High-vacuum gas leaves our chamber level and must turn straight down to the pump. This part is the level half of that elbow; the lower half is a tube of the same section.

Measure from the corner where the two axes cross. At the chamber end a flange has a socket 203.2 mm across, with its floor 165.4 mm from the corner, and a bore of 197 mm that should run on without a step. In a plane 77 mm from the corner three branch pipes enter square to the axis: 25.4 mm pipes left and right, for roughing and a gauge, and a 19 mm spare pipe 45° up on the left.

Air presses from outside at 0.1 MPa. The pump stack, estimated at 75 kg, hangs below the corner. All joints must be leak-tight. We have saws, machine tools and a clean welding bay, but no forming tools for this size. Twenty are wanted a year.

A smooth bend of this bore would need forming tools, so the elbow is mitred. This half is stainless 304 tube, sawn square at the flange and at 45° at the corner, then drilled. Its partner gets the same cut, and the two are welded.

The tube is 203 mm across with a 3 mm wall, which fits the flange's socket and continues its 197 mm bore. A long tube of this section would buckle at about 2.2 × 193,000 × (3 / 203)³ = 1.4 MPa, over ten times the air's pressure. The hanging pump adds little: 75 × 9.81 × 165 mm = 121 N·m, or 1.3 MPa in the wall.

Along its axis the tube measures 165.4 mm. The mitre makes it 267 mm on top and 64 mm below. The side holes are 25.5 mm, a close fit that leaves the weld almost no gap to bridge, and the spare pipe's hole is 19.1 mm. A hole of the pipe's own size, 19 mm, would leave it no room to enter; this one gives it the same 0.1 mm of play as the other two.

The part in CadQuery (millimetres):

```python
"""Elbow inlet. The origin is the corner; z runs level, away from the chamber, y points up, and x to the left as seen from the chamber."""

import cadquery as cq

KF = {16: (30, 17.2, 19, 40), 25: (40, 26.2, 25.4, 50)}  # ISO 2861: outside, recess, tube, axis to face of an elbow
ISO_K = {200: (240, 12, 213, 3.9), 320: (370, 17, 318, 5.6)}  # ISO 1609: outside, thickness, recess, web of the ring
NECK_FACE_Y = 439
STACK_Y, ELBOW_D, ELBOW_WALL = 623, 203, 3
INLET_FACE_Y = NECK_FACE_Y + ISO_K[320][3]
GAUGE_Y = 546
SPARE_ANGLE = 45
STUB_HOLES = ((SPARE_ANGLE, KF[16][2] + 0.1), (0, 25.5), (180, 25.5))  # in the elbow's inlet: angle, across


def mitred_leg(length):
    """Runs down z from the mitre's middle; the long side lies toward +y."""
    leg = (
        cq.Workplane("XY", origin=(0, 0, -length))
        .circle(ELBOW_D / 2)
        .circle(ELBOW_D / 2 - ELBOW_WALL)
        .extrude(length + ELBOW_D)
    )
    mitre = (
        cq.Workplane("YZ", origin=(-ELBOW_D, 0, 0))
        .polyline([(-ELBOW_D, -ELBOW_D), (ELBOW_D, ELBOW_D), (-ELBOW_D, ELBOW_D)])
        .close()
        .extrude(2 * ELBOW_D)
    )
    return leg.cut(mitre)


def make_elbow_inlet():
    piece = mitred_leg(STACK_Y - INLET_FACE_Y - ISO_K[320][1] + 4)
    for angle, d in STUB_HOLES:
        drill = (
            cq.Workplane("YZ", origin=(0, 0, GAUGE_Y - STACK_Y))
            .circle(d / 2)
            .extrude(ELBOW_D)
            .rotate((0, 0, 0), (0, 0, 1), angle)
        )
        piece = piece.cut(drill)
    return piece


result = make_elbow_inlet()
```
